This cover closes a small gear motor from behind. Depths run back from the motor's front face, heights from its axis. The front housing ends at 9 mm; its base runs on underneath, top face 9.05 below the axis there and falling evenly to 9.39 at its rear end, 47.8 deep. Two arms reach back from it at the sides, with barbs 3 mm wide and 2 long that stand out to 11.0 from the axis and catch at depth 15. The motor can, 20.1 across, lies from 18.6 to 43.6, and its 10 mm tail sticks out 2.3 more and needs centring. A flat ribbon, 5.6 x 1.4, leaves to the rear 8.35 above the axis; a block moulded on it, 7.6 wide and 2.7 long, stops behind the can. Stay within 12 mm radius and 48 mm depth. The ribbon may be pulled with 4.5 N. The can gets warm. 50,000 a year.

The cover must go on from behind in one push and then hold against a pull on the ribbon. I make it a drafted ABS cup, 38.8 mm long and 11.8 in radius at its mouth, with a 1.2 wall.

Underneath it is open over 13.2 mm, since the base closes that side. The gap also lets the cup spring over the barbs. Two windows, 3.3 by 2.4, take them with 0.15 of play. About 0.45 mm of each barb bears, so 4.5 N makes under 2 MPa there.

Inside the 1.3 mm rear wall a ring, 10.15 in bore, centres the can's tail and stops 0.2 short of the can. It is cut away at the top for the ribbon's block. The ribbon leaves by a slot of 5.9 x 1.55, too narrow for the block, so the wall takes the pull.

The core leaves by the open front, and a slide forms each window.

CAD program (CadQuery, mm):

```python
"""Motor shell. z runs forward along the axis from the motor's front face, so depths are negative z; y is up."""

import math
import cadquery as cq

PITCH = 8
PLATE = 3.2
PLAY = 0.2
ROOF = 1.3
HOLE_Z = 5.8
DRAFT = 0.5
SLANT = math.tan(math.radians(DRAFT))
SNAP_PLAY = 0.15
MOTOR_L = 6 * PITCH - PLAY
MOTOR_R = 11.8
MOTOR_AXIS_H = 2 * PLATE + HOLE_Z
MOTOR_WALL = 1.2
MOTOR_FOOT = 3.15
NOSE_L = 9
ARM_L = 8
BARB = (0.8, 3, 2)  # height, width, length
WINDOW = (BARB[1] + 0.3, BARB[2] + 0.4)
WINDOW_Z = BARB[2] + SNAP_PLAY - NOSE_L - ARM_L
SHELL_GAP = 13.2
PLANET_W = 2.5
RUN = 0.15
END_PLAY = 0.1
CARRIER_T = 1.2
STAGE_DEPTH = [NOSE_L + END_PLAY + k * (CARRIER_T + PLANET_W + 2 * END_PLAY) for k in range(3)]
RING_FLOOR = 1.7
CAN_DEPTH = STAGE_DEPTH[2] + RING_FLOOR
CAN = (20.1, 15.1, 25)  # diameter, over the flats, length
CAN_TAIL = (10, 2.3)  # diameter, length
LEAD_Y = 8.35
CORE_D = 1.4


length, inner = MOTOR_L - NOSE_L, MOTOR_R - MOTOR_WALL
floor, top = ROOF - MOTOR_L, MOTOR_FOOT - MOTOR_AXIS_H
seat = -floor - CAN_DEPTH - CAN[2] - 2 * END_PLAY
shell = (
    cq.Workplane("XZ")
    .polyline([
        (0, -MOTOR_L),
        (MOTOR_R - length * SLANT, -MOTOR_L),
        (MOTOR_R, -NOSE_L),
        (inner, -NOSE_L),
        (inner - (length - ROOF) * SLANT, floor),
        (0, floor),
    ])
    .close()
    .revolve(360, (0, 0), (0, 1))
    .edges("<Z")
    .fillet(1)
)

# open underneath, where it lies on the base
gap_top = SHELL_GAP / 2
gap_floor = gap_top - (length - ROOF) * SLANT
gap = (
    cq.Workplane("XZ")
    .polyline([(-gap_top, -NOSE_L), (-gap_floor, floor), (gap_floor, floor), (gap_top, -NOSE_L)])
    .close()
    .extrude(MOTOR_R)
)
underside = (
    cq.Workplane("YZ")
    .polyline([
        (-2 * MOTOR_R, -NOSE_L),
        (-2 * MOTOR_R, -MOTOR_L),
        (top - length * SLANT, -MOTOR_L),
        (top, -NOSE_L),
    ])
    .close()
    .extrude(MOTOR_R, both=True)
)
shell = shell.cut(gap).cut(underside)

# a seat centres the can's tail, and is open toward the ribbon's block
tail_seat = (
    cq.Workplane("XY", origin=(0, 0, floor))
    .circle(CAN_TAIL[0] / 2 + 1.1)
    .circle((CAN_TAIL[0] + RUN) / 2)
    .extrude(seat)
    .cut(cq.Workplane("XY", origin=(0, 3, floor)).box(8, PITCH - 3, seat, centered=(True, False, False)))
)
shell = shell.union(tail_seat)

# windows for the barbs, and the ribbon's slot
windows = cq.Workplane("XY", origin=(0, 0, WINDOW_Z - WINDOW[1])).box(
    2 * MOTOR_R, *WINDOW, centered=(True, True, False)
)
ribbon_slot = (
    cq.Workplane("XY", origin=(0, LEAD_Y, -MOTOR_L))
    .slot2D(4 * CORE_D + 0.3, CORE_D + 0.15)
    .extrude(ROOF)
)
result = shell.cut(windows).cut(ribbon_slot)
```
